Raising a robot's drive tightens the short chain below it. This packing goes under the drive's foot and sets that height.
- The foot's flat underside is 100 mm along the robot and 49 mm across it, from 4 to 53 mm inboard of the reducer's mounting face.
- Four M6 screws pass through it, 18 and 42 mm inboard of that face and 38 mm to each side of their own middle. The foot is slotted for them and slides along the robot to set the long chain, up to 3.5 mm either way from that middle. As first set, the screws' middle lies 1.5 mm nearer the robot's end than the foot's.
- The starting height is 1 mm. The chain's centres are 85.7 mm apart, and wear of 1.5% has to be taken up later.
- A mechanic changes it with the screws slackened but not removed and both chains closed. The only way in is from the inboard side.
- The chain presses the foot down with up to 1,600 N.
- The drive sheds its heat through this joint.
- Needed: 300 a year, plus other thicknesses as spares.

Closed holes would mean taking the screws out, so the leaf has two slots, open at its outboard edge. It slides in from inboard, each slot passes both screws of its row, and the slots' ends stop on the inboard pair. At 6.6 mm they are normal M6 clearance.

Otherwise it is as large as the flat of the foot, 100 × 49 mm. It is centred on the screws, so the foot's slide leaves 1.5 mm of one end bare at first and 3.5 mm at most. That still keeps about 4,000 mm² of metal in contact for the heat.

Wear of 1.5% on 85.7 mm asks for 1.3 mm of lift. Starting from 1 mm, that means 2.3 mm in all, which one or two stock leaves make up. Galvanised DX51D sheet comes in such gauges and needs no further coating. The leaf is laser-cut flat, with 3 mm corner radii, and other thicknesses use the same outline.

The part in CadQuery (millimetres):

```python
"""Drive shim. The near chain's take-up: its slots are open, so that it slides in from inboard with the drive's screws only slackened.
It is as large as the foot's flat, which passes the drive's heat to the hull, and is centred on the screws, 1.5 mm from the reducer's axis toward the robot's end (-y).
Origin: on its underside, under the reducer's axis, in the robot's middle plane; x points outboard, and the reducer's mounting face is at x = 71"""

from math import radians, tan
import cadquery as cq

clearance = {3: 3.4, 4: 4.5, 5: 5.5, 6: 6.6, 8: 9}  # ISO 273 medium
chain_pitch = 9.525  # ISO 606 06B
wheelbase = 35 * chain_pitch
near_pitches, far_pitches = 9, 36  # from the reducer to each axle of its side
motor_y = (near_pitches ** 2 - far_pitches ** 2) * chain_pitch ** 2 / (2 * wheelbase)
reducer_x = 71
bracket_t = 4
bracket_r = 4
bracket_half = 50
bracket_foot = 57
bracket_screw_xs, bracket_screw_y = (29, 53), 38
chain_slack, chain_take_up = 2, 5  # the drive slides in to close the far chain, and out for 1.5% of wear
shim_t = 1  # one or two leaves, 0.5 to 3 in all: they set the near chain, and lift the drive for 1.5% of wear


def setback(angle, t, r):
    """From the sharp outer corner of a fold to where its radius begins."""
    return (r + t) * tan(radians(abs(angle) / 2))


bracket_screw_at = [(x, motor_y + (chain_slack - chain_take_up) / 2 + way * bracket_screw_y) for x in bracket_screw_xs for way in (-1, 1)]

length = bracket_foot - setback(90, bracket_t, bracket_r)
shim = (
    cq.Workplane("XY")
    .moveTo(reducer_x - bracket_r - length / 2, (chain_slack - chain_take_up) / 2)
    .rect(length, 2 * bracket_half)
    .extrude(shim_t)
    .pushPoints([(x + length / 2, y - motor_y) for x, y in bracket_screw_at[:2]])
    .slot2D(length + clearance[6], clearance[6])
    .cutThruAll()
    .faces("<X or >X")
    .edges("|Z")
    .fillet(3)
)

result = shim
```
